Four arm hinges of a folding quadcopter stand on a lower plate, and this part joins their tops, 29 mm above it. Measured from the craft's centre along each diagonal, the hinges take 2.2 mm tapping screws at 92 and 107.5 mm, 13.5 mm to either side. A locked arm can bring 4 N m to its hinge, up or down. In the middle, a flight controller 29 × 43 mm, centred 8 mm ahead of the craft's centre, rises 4.5 mm above the hinges' tops, with plugs at its left and right. Four 6 mm posts pass through at ±26, ±26 mm. The part flies, so grams count. The yearly need is 1,500.

With a plate above and below, the hinge's 4 N m becomes a pull in one and a push in the other: 4,000/30.6 gives 131 N between their mid-planes. A flat sheet takes that easily, so 1.6 mm FR4 is enough, drilled and routed as a bare board.

Four lobes reach over the hinges, each with four 2.4 mm holes, so one screw sees about 33 N. The plate measures 186 mm over the lobes and draws in to 134 mm between them at front and rear.

An eight-sided opening, 88 mm across, lets the controller, its plugs and the four posts through. It leaves a band 23 mm wide at front and rear to link the lobes. Six small slanted windows in each lobe take out weight between the ribs that remain. Outer corners are rounded at 1.5 mm.

The model, in FreeCAD:

```python
"""Top plate."""

import FreeCAD as App
import Part
from FreeCAD import Vector
from math import cos, radians, sin, tan

SIDES = (1, -1)
M2_CLEAR = 2.4
ARM_ANGLES = (-45, -135, 135, 45)  # front right, front left, rear left, rear right
BOARD_T = 1.6
TOP_LOBE = ((65, 29.5), (86, 27), (112.5, 19.5), (113.5, 10.5), (107.5, 7))
TOP_NIB = ((66, 9), (71, 3))
TOP_OPENING, TOP_OPENING_FLAT = 44, 27
LOBE_VENTS = (((56.5, 10.5), (60.5, 10.5), (65, 4), (61, 4)), ((66.5, 11), (70.5, 11), (75.5, 4), (71.5, 4)), ((77, 11), (87, 9), (91.5, 4), (82, 4)))
SPARE_HOLES, SPARE_D = ((67.5, 21), (67.5, -21), (53, 0)), 3
BLOCK_SCREW_Y = 13.5
BLOCK_TOP_SCREWS = (92, 107.5)


def turned(point, angle):
    c, s = cos(radians(angle)), sin(radians(angle))
    return (point[0] * c - point[1] * s, point[0] * s + point[1] * c)


def both_sides(half):
    """Points on the +y side of the x axis, completed by their mirror images."""
    return [(x, -y) for x, y in half if y] + list(half[::-1])


def on_lobes(points):
    return [turned(p, a) for a in ARM_ANGLES for p in points]


def rounded(points, radius):
    """Face of a polygon with an arc at every corner."""
    corners = [Vector(x, y, 0) for x, y in points]
    arcs = []
    for i, p in enumerate(corners):
        u = (corners[i - 1] - p).normalize()
        v = (corners[(i + 1) % len(corners)] - p).normalize()
        half = u.getAngle(v) / 2
        setback = radius / tan(half)
        middle = p + (u + v).normalize() * (radius / sin(half) - radius)
        arcs.append((p + u * setback, middle, p + v * setback))
    edges = []
    for i, (start, middle, end) in enumerate(arcs):
        edges.append(Part.Arc(start, middle, end).toShape())
        edges.append(Part.LineSegment(end, arcs[(i + 1) % len(arcs)][0]).toShape())
    return Part.Face(Part.Wire(edges))


def star(lobe, ear):
    """Four lobes, with an ear between them on the left and on the right."""
    right = [turned(p, -45) for p in both_sides(lobe)] + both_sides(ear) + [turned(p, 45) for p in both_sides(lobe)]
    return right + [turned(p, 180) for p in right]


BLOCK_TOP_HOLES = [(x, s * BLOCK_SCREW_Y) for x in BLOCK_TOP_SCREWS for s in SIDES]

opening = [turned(p, a) for a in (0, 90, 180, 270) for p in both_sides([(TOP_OPENING, TOP_OPENING_FLAT)])]
up = Vector(0, 0, BOARD_T)
plate = rounded(star(TOP_LOBE, TOP_NIB), 1.5).extrude(up)
cuts = [rounded(opening, 4).extrude(up)]
cuts += [rounded([turned((x, s * y), a) for x, y in vent], 0.8).extrude(up) for vent in LOBE_VENTS for s in SIDES for a in ARM_ANGLES]
cuts += [Part.makeCylinder(M2_CLEAR / 2, BOARD_T, Vector(x, y, 0)) for x, y in on_lobes(BLOCK_TOP_HOLES)]
cuts += [Part.makeCylinder(SPARE_D / 2, BOARD_T, Vector(x, y, 0)) for x, y in on_lobes(SPARE_HOLES)]

result = plate.cut(cuts)
Part.show(result)
```
